Spills must not run between the deck plates of a laboratory instrument, so this part covers the 15 mm gap between two of them. Take the gap's middle, at the decks' top and front face, as datum. The gap runs 352 mm back and 40 mm down the front. Flanged screw heads, 17.8 mm across, stand on the decks 25.5 mm to each side, at 35, 108 and 328 mm back; 13 mm heads stand on the front, 18 mm down at the same sides. The 3 mm decks have M3 threads 12.5 mm to each side, at 12 and 178 mm back. It carries no load beyond a leaning hand; 100 are made a year.

One folded strip covers the gap on top and in front. I use 1.5 mm 5052-H32, which bends well at an inside radius equal to its thickness.

The strip is 47 mm wide, so it laps each deck by 16 mm and has room for its M3 screws. At that width it would foul the screw heads, whose centres lie only 2 mm outside its edges. Scallops of 9.5 mm radius clear the 17.8 mm heads by 0.6 mm all round and leave 32 mm of strip between them. The front leg has the same scallops for its smaller heads.

The top runs the full 352 mm, and the leg ends level with the front's lower edge. The bend runs unbroken across all 47 mm, so it laps both decks as the top does. An 18 mm slot in its middle would bare the gap over its full 15 mm width, 3 mm back and 6 mm down from the front edge, and a spill that reaches that edge would run in. Four 3.4 mm holes take the screws. Behind the second pair the strip simply lies on the decks.

The part in CadQuery (millimetres):

```python
"""Link strip. Covers the gap between two decks; origin in the gap's middle, on the decks' front face, level with their top."""

import cadquery as cq

PITCH = 235
SIDES = (-1, 1)
CLEAR = {3: 3.4, 4: 4.5, 5: 5.5, 6: 6.6, 8: 9}
PROFILE = 30
HALF = PROFILE / 2
RAIL_X = 92
RAIL_Z = 75
RAIL_TOP = RAIL_Z + HALF
DECK_T = 3
DECK_Z = RAIL_TOP + DECK_T
APRON_FOOT = 53
NOTCH_Y = 352
DECK_BOLT_YS = (35, 108, 328)
LINK_T, LINK_W, LINK_X, LINK_YS, LINK_SCALLOP = 1.5, 47, 105, (12, 178), 9.5
LINK_SCREWS = [(s * (PITCH / 2 - LINK_X), y) for y in LINK_YS for s in SIDES]


def folded(t, width, foot, end):
    """A sheet folded down over the front edge, bent at a radius of one thickness."""
    return (
        cq.Workplane("YZ")
        .polyline([(0, foot), (0, 0), (end, 0), (end, t), (-t, t), (-t, foot)])
        .close()
        .extrude(width / 2, both=True)
        .edges(cq.selectors.NearestToPointSelector((0, 0, 0)))
        .fillet(t)
        .edges(cq.selectors.NearestToPointSelector((0, -t, t)))
        .fillet(2 * t)
    )


bolt_x = PITCH / 2 - RAIL_X
deck_scallops = (
    cq.Workplane("XY")
    .pushPoints([(s * bolt_x, y) for s in SIDES for y in DECK_BOLT_YS])
    .circle(LINK_SCALLOP)
    .extrude(LINK_T)
)
front_scallops = (
    cq.Workplane("XZ")
    .pushPoints([(s * bolt_x, RAIL_Z - DECK_Z) for s in SIDES])
    .circle(LINK_SCALLOP)
    .extrude(LINK_T)
)
screw_holes = cq.Workplane("XY").pushPoints(LINK_SCREWS).circle(CLEAR[3] / 2).extrude(LINK_T)

strip = (
    folded(LINK_T, LINK_W, APRON_FOOT - DECK_Z, NOTCH_Y)
    .cut(deck_scallops)
    .cut(front_scallops)
    .cut(screw_holes)
)

result = strip
```
